Near the rear of a fan tray, one of these on each side wall carries the end of a long holding screw, in air at up to 60 °C; 20,000 are needed a year, and one shape should serve left and right. Measured from the side wall's inner face, the rear wall's inner face and the tray's underside, the screw's axis is 6 mm in and 21.5 mm up, and the side wall has M3 clearance holes 8.5 and 15.5 mm ahead of the rear wall, 16.5 mm up. A hardened sleeve with a 7 mm flange presses toward the rear wall with 1,500 N round the screw's 3 mm tip, and a 7 mm clip on its 4 mm shank, pushed forward by a 3 N spring, must be stopped 22.8 mm ahead of the rear wall; a fan begins 24.5 mm ahead of that wall, and a circuit board 11.5 mm in from the side. The right side wall's top edge is hemmed inward, down to 26.5 mm above the underside.

Two jobs lie in line, a clamp at the back and a stop at the front, so the bracket is a U with its back on the side wall. The rear arm lies flat on the rear wall. The 1,500 N goes straight through it, at about 60 MPa under the flange, and doesn't bend it.

I use 1.2 mm galvanised steel from a progressive die. The U is 24 mm long, which puts the front arm's inner face where the clip must stop, and 11 mm deep, which clears the board by 0.5 mm. At 19 mm high it stays 0.5 mm below the hem.

The rear hole is 3.5 mm, for the tip, and the front one 4.4 mm, for the shank. Each arm has its hole twice, 5 mm above and below the middle, so the same piece turned over fits the other side. Two extruded collars in the back are tapped M3 and give 2.3 mm of thread without nuts.

The model, in CadQuery:

```python
"""Screw bracket. U that carries the thumb screw; its back lies on x = 0. A second pair of holes lets it serve both sides.

Drawn as it sits on the left wall, seen from the tray's front: +y points to the rear and +z up;
y = 0 lies 12 mm ahead of the rear wall's inner face, and z = 0 lies 16.5 mm above the tray's underside.
"""

import cadquery as cq

WIDTH = 306
PAN_T = 1
ROD_X = 146
ROD_Z = 21.5
SCREW_HOLE = 3.5
ROD_HOLE = 4.4
BRACKET_L, BRACKET_H, BRACKET_Z, BRACKET_EYE, BRACKET_T, BRACKET_R = 24, 19, 16.5, 11, 1.2, 1
BRACKET_SCREWS, BRACKET_EYE_R = 7, 2
COLLAR_H = 1.1
SIDE = WIDTH / 2
INSIDE = SIDE - PAN_T


def folded(length, width, height, t, r):
    """A U of sheet t thick, bent at the inside radius r; its back lies on x = 0 and it opens towards +x."""
    outer = (
        cq.Workplane("XY")
        .box(length, width, height, centered=(False, True, True))
        .edges("|Z and <X")
        .fillet(r + t)
    )
    inner = (
        cq.Workplane("XY", origin=(t, 0, 0))
        .box(length, width - 2 * t, height + 2, centered=(False, True, True))
        .edges("|Z and <X")
        .fillet(r)
    )
    return outer.cut(inner)


def collars(body, places, t):
    """Extruded collars, tapped M3, on the inner face of a sheet."""
    return (
        body.copyWorkplane(cq.Workplane("YZ", origin=(t, 0, 0)))
        .pushPoints(places)
        .circle(1.5 + t / 2)
        .extrude(COLLAR_H)
        .copyWorkplane(cq.Workplane("YZ"))
        .pushPoints(places)
        .circle(1.5)
        .cutBlind(t + COLLAR_H)
    )


bracket = (
    folded(BRACKET_EYE, BRACKET_L, BRACKET_H, BRACKET_T, BRACKET_R)
    .edges("|Y and >X")
    .fillet(BRACKET_EYE_R)
)
for way, d in ((1, ROD_HOLE), (-1, SCREW_HOLE)):
    bracket = (
        bracket.copyWorkplane(cq.Workplane("XZ", origin=(INSIDE - ROD_X, 0, 0)))
        .pushPoints([(0, s * (ROD_Z - BRACKET_Z)) for s in (-1, 1)])
        .circle(d / 2)
        .cutBlind(way * BRACKET_L)
    )
bracket = collars(bracket, [(s * BRACKET_SCREWS / 2, 0) for s in (-1, 1)], BRACKET_T)

result = bracket
```
